- Covers the screws where a robot's upper-arm tube meets its shoulder, and keeps dust and spatter out of them.
- Datum: the shoulder's end face, 142 mm across.
- The tube, 112 mm outside, leaves the middle of that face.
- Twenty countersunk heads, 11.2 mm wide, lie round the tube 10 mm from the face, just under its surface. A notch 4 mm wide runs 6.5 mm in from the tube's end.
- The tube is 441 mm long. Its far end is open when the cover goes on, but not during later repairs, when the screws must still be reached by hand.
- People work beside the arm, so no hard edges.
- 600 a year.

A technician must uncover the screws while the tube's far end is closed, so the cover has to slide along the tube and hold without fasteners. Silicone does that, and it stands heat better than most rubbers. The shape changes diameter, so it is pressed in a mould.

The free bore is 109.8 mm, 2 % under the tube, and grips by its own stretch. It grips from 16 to 27 mm from the face, just past the screw heads, which end at 15.6 mm. From there the inside widens toward the shoulder, so the rubber does not rub on the heads while it seals beyond them.

The rim is 142 mm across, flush with the shoulder, and 3 mm thick at its foot. A 28 mm arc leads from it toward the tube and leaves only a soft step of 1.3 mm there. The model is the free shape, as it leaves the mould. Its tube end is 112.4 mm across and grows to 114.6 mm on the tube, because the stretch carries the outside out with the bore. Moulded at 114.6 mm, it would leave a step of 2.4 mm.

The model, in build123d:

```python
"""Flare. Covers the upper tube's screws at the shoulder."""

import math
from dataclasses import dataclass
from build123d import *

FIT = 0.02  # a side, off every turned pilot
SPIGOT_FIT, TUBE_FIT = 0.06, 0.03  # a side, off the spigots between the links, and off those in the tubes
TURNING_GAP = 0.5
COLLAR_BORE = 0.98  # share of what a band or collar grips; the flare is drawn free, as it leaves its mould
RIM_SLANT = 21
RIM_SLOPE = math.tan(math.radians(RIM_SLANT))
CAP_TAB = 3
SKIM = 0.6  # a side, milled out of a cored bore where something must fit or pass
BRAKE_BOSS = 6
SEAL_WIDTH = 4
BEARING_WIDTH = 7
REAR_WALL = 9.5
RING_GAP = 1.5
TUBE_FLANGE = 3
RING_HUB = 5.5
RING_LIP = 1
BOARD = 1.6
CONTROL_LEAD = 2.6
CUSHION = 4
CONNECTORS = {"Large bus": (15.5, 8.2, 18.2, 8), "Small bus": (10.2, 5.2, 9, 6), "Control": (10, 4.8, 6, 2), "Tool bus": (12, 4.8, 6, 2),
              "Large motor": (21, 8, 13, 9), "Small motor": (12, 5.2, 9, 5), "Two-pole": (6, 4.5, 5, 1.5), "Signal": (9.5, 4, 3.5, 1.2)}


@dataclass(frozen=True)
class Spigot:
    """The end of a link that enters an output flange or a tube, and takes its ring of radial screws"""
    radius: float
    bore: float
    length: float
    screw: int
    screw_length: int
    screws: int
    dowel: int
    dowel_radius: float
    screw_at: float
    peg: bool = False

    fit = property(lambda p: TUBE_FIT if p.peg else SPIGOT_FIT)
    relief = property(lambda p: p.screw - 0.5 if p.dowel else 0)  # so deep it is bored out over the screw heads in an output flange


@dataclass(frozen=True)
class Bus:
    """One size of the harness's plugs and ties"""
    name: str
    core: float  # a power core, over its insulation
    pitch: float  # from core to core
    beside: float  # from their middle to the control lead, under a tie

    kind = property(lambda b: b.name + " bus")
    plug_axis = property(lambda b: CONNECTORS[b.kind][1] / 2)  # of the lying plug, above its board
    thickest_lead = property(lambda b: max(b.core, CONTROL_LEAD))


LARGE_BUS = Bus("Large", core=3.6, pitch=7.2, beside=13.25)  # 4 mm2


@dataclass(frozen=True)
class Tail:
    """Shaft, brake, encoders and board: one set for the three big joints and one for the wrist"""
    name: str
    bearing: str
    tail_bearing: str
    journal: float  # radii from here on
    bearing_outside: float
    seat: float
    shaft_bore: float
    tail_bearing_outside: float
    seal: float
    tube: float
    tube_bore: float
    brake: float
    posts: float
    ring: float
    board: float
    board_hole: float
    sockets: float
    key: int  # widths and lengths from here on
    key_length: int
    key_depth: float
    circlip: float
    circlip_groove: float
    circlip_depth: float
    snap: tuple  # the front bearing's two snap rings: thickness, radial width, groove's width, groove's depth
    brake_height: float
    brake_screw: int
    board_post: int
    motor_lead: float
    lead_run: float  # the radius at which the motor's leads lie round the brake
    bus: Bus  # toward the cable tube; toward the branch every board has the large one
    branch: tuple  # that side's direction, its middle's distance from the axis, and the backs of its bus socket and control socket

    motor = property(lambda t: t.name + " motor")
    tube_pilot = property(lambda t: t.tube + 0.5)
    branch_tie = property(lambda t: t.branch[2] + sum(CONNECTORS[LARGE_BUS.kind][2:]) + CUSHION / 2 + 0.5)


@dataclass(frozen=True)
class Size:
    """One size of joint. Its z runs from the face of the driven link toward the cap, and its branch points along +x."""
    name: str
    tail: Tail
    spigot: Spigot
    radius: float
    wall: float
    height: float  # of the branch's axis
    band: float
    rim: float  # middle of the slanted rim, above the branch's axis
    crown: float  # top of the cap, above the branch's axis
    blend: float
    floor: float  # of the output flange; this and all below
    gear: float  # radii of the reducer: outside, circular spline, teeth, raceway, and its two bolt circles
    spline: float
    teeth: float
    raceway: float
    gear_bolts: float
    spline_bolts: float
    spline_width: float
    raceway_width: float
    hat_width: float
    screw: int
    gear_screws: int
    gear_screw_length: int
    spline_screws: int
    spline_screw_length: int
    dowel_length: int
    flange: float  # thickness of the front flange and of the motor case's flange
    ledge: float  # thickness of the housing's ledge
    stator: float  # radii of the motor: outside, air gap, rotor's bore, case
    air_gap: float
    rotor_bore: float
    case: float
    stack: float
    end_turns: float

    mouth = property(lambda s: s.band + TURNING_GAP)
    seat = property(lambda s: s.gear + SPIGOT_FIT - FIT)
    hat_bore = property(lambda s: s.raceway - 0.5)
    wiper = property(lambda s: (s.gear - 3, s.gear + 1))  # the lip seal in the turning gap: its track and its seat
    dowel = property(lambda s: s.screw + 1)  # through reducer, motor and ledge
    cap_pilot = property(lambda s: s.radius - s.wall + SKIM)
    z_floor = property(lambda s: s.spigot.length + 0.5)
    z_gear = property(lambda s: s.z_floor + s.floor)
    z_hub = property(lambda s: s.z_gear - 13)
    z_tube = property(lambda s: s.z_hub - TUBE_FLANGE)
    z_shaft = property(lambda s: s.z_gear - 6.5)
    z_hub_end = property(lambda s: s.z_shaft - 0.8)
    z_cam = property(lambda s: s.z_gear + 0.5)
    z_cam_end = property(lambda s: s.z_cam + s.tail.key_length + 2)
    z_raceway = property(lambda s: s.z_gear + s.spline_width)
    z_hat = property(lambda s: s.z_raceway + s.raceway_width)
    z_front = property(lambda s: s.z_hat + s.hat_width)
    z_case = property(lambda s: s.z_front + s.flange)
    z_ledge = property(lambda s: s.z_case + s.flange)
    z_dowel = property(lambda s: s.z_hat + 0.5)
    z_collar = property(lambda s: s.z_case - 2)
    z_front_bearing = property(lambda s: s.z_collar - BEARING_WIDTH)
    z_front_seal = property(lambda s: s.z_front_bearing - 2.5 - SEAL_WIDTH)
    z_stack = property(lambda s: s.z_case + 3 + s.end_turns)
    z_wall = property(lambda s: s.z_stack + s.stack + s.end_turns + 1.5)
    z_brake = property(lambda s: s.z_wall + REAR_WALL)
    z_brake_end = property(lambda s: s.z_brake + s.tail.brake_height)
    z_head = property(lambda s: s.z_brake_end + BRAKE_BOSS)
    z_shaft_end = property(lambda s: s.z_head - RING_GAP - RING_LIP)
    z_output_ring = property(lambda s: s.z_head + BOARD + RING_GAP)
    z_tube_end = property(lambda s: s.z_output_ring + RING_HUB)
    z_board = property(lambda s: s.z_brake_end + s.tail.board_post)
    z_lead = property(lambda s: s.z_wall - 1.5)
    z_wiper = property(lambda s: s.z_gear - SEAL_WIDTH / 2)
    lead = property(lambda s: min(s.tail.sockets, s.stator - 4))
    z_rim = property(lambda s: s.height + s.rim)
    z_cap_pilot = property(lambda s: round(s.z_rim - s.cap_pilot * RIM_SLOPE) - CAP_TAB - 2)
    z_top = property(lambda s: s.height + s.crown)


@dataclass(frozen=True)
class Housing:
    size: Size
    reach: float  # axis to the branch's face
    end: float  # radius of that face
    end_wall: float
    spigot: Spigot


LARGE_SPIGOT = Spigot(radius=65, bore=55, length=15.5, screw=6, screw_length=16, screws=12, dowel=4, dowel_radius=60, screw_at=8.25)
ARM_SPIGOT = Spigot(radius=52, bore=43.5, length=28, screw=5, screw_length=12, screws=20, dowel=0, dowel_radius=0, screw_at=10, peg=True)
LARGE_TAIL = Tail("Large", "6808", "6705", journal=20, bearing_outside=26, seat=19, shaft_bore=15, tail_bearing_outside=16, seal=24, tube=12.5, tube_bore=10.5,
                  brake=38, posts=34, ring=27, board=47, board_hole=10, sockets=42, key=4, key_length=12, key_depth=2.5,
                  circlip=1.75, circlip_groove=1.85, circlip_depth=1, snap=(1.5, 2.3, 1.6, 0.75),
                  brake_height=18, brake_screw=25, board_post=22, motor_lead=2.3, lead_run=47.5, bus=LARGE_BUS, branch=(0, 1.35, 10.75, 10.75))
LARGE = Size("Large", LARGE_TAIL, LARGE_SPIGOT, radius=74, wall=5, height=99, band=17.5, rim=56, crown=94, blend=7, floor=8,
             gear=71, spline=55, teeth=41.5, raceway=57, gear_bolts=66, spline_bolts=50, spline_width=14, raceway_width=24, hat_width=4,
             screw=5, gear_screws=12, gear_screw_length=50, spline_screws=16, spline_screw_length=30, dowel_length=20, flange=6, ledge=11,
             stator=52, air_gap=31, rotor_bore=22, case=56, stack=26, end_turns=6)
SHOULDER = Housing(LARGE, reach=99, end=71, end_wall=8, spigot=ARM_SPIGOT)
UPPER_TUBE = 56
FLARE_RIM, FLARE_LENGTH, FLARE_WALL = 4, 27, 2.5


def flare_sketch(inside=False):
    """The flare's half section, or that of its whole hollow."""
    grip, rim = COLLAR_BORE * UPPER_TUBE, SHOULDER.end
    edge = math.sqrt(grip ** 2 + (UPPER_TUBE + 1.3) ** 2 - UPPER_TUBE ** 2)  # free outside at the tube end; stretched on, it leaves a step of 1.3
    with BuildSketch(Plane.XZ) as sketch:
        with BuildLine():
            if inside:
                Polyline((grip, FLARE_LENGTH - 11), (grip, FLARE_LENGTH), (0, FLARE_LENGTH), (0, 0), (rim - FLARE_WALL - 0.5, 0), (rim - FLARE_WALL - 0.8, FLARE_RIM - 1.5))
                RadiusArc((rim - FLARE_WALL - 0.8, FLARE_RIM - 1.5), (grip, FLARE_LENGTH - 11), 40)
            else:
                Polyline((edge, FLARE_LENGTH), (0, FLARE_LENGTH), (0, 0), (rim, 0), (rim - 0.3, FLARE_RIM))
                RadiusArc((rim - 0.3, FLARE_RIM), (edge, FLARE_LENGTH), 28)
        make_face()
    return sketch.sketch


with BuildPart() as flare:
    revolve(flare_sketch(), Axis.Z)
    revolve(flare_sketch(inside=True), Axis.Z, mode=Mode.SUBTRACT)

result = flare.part
```
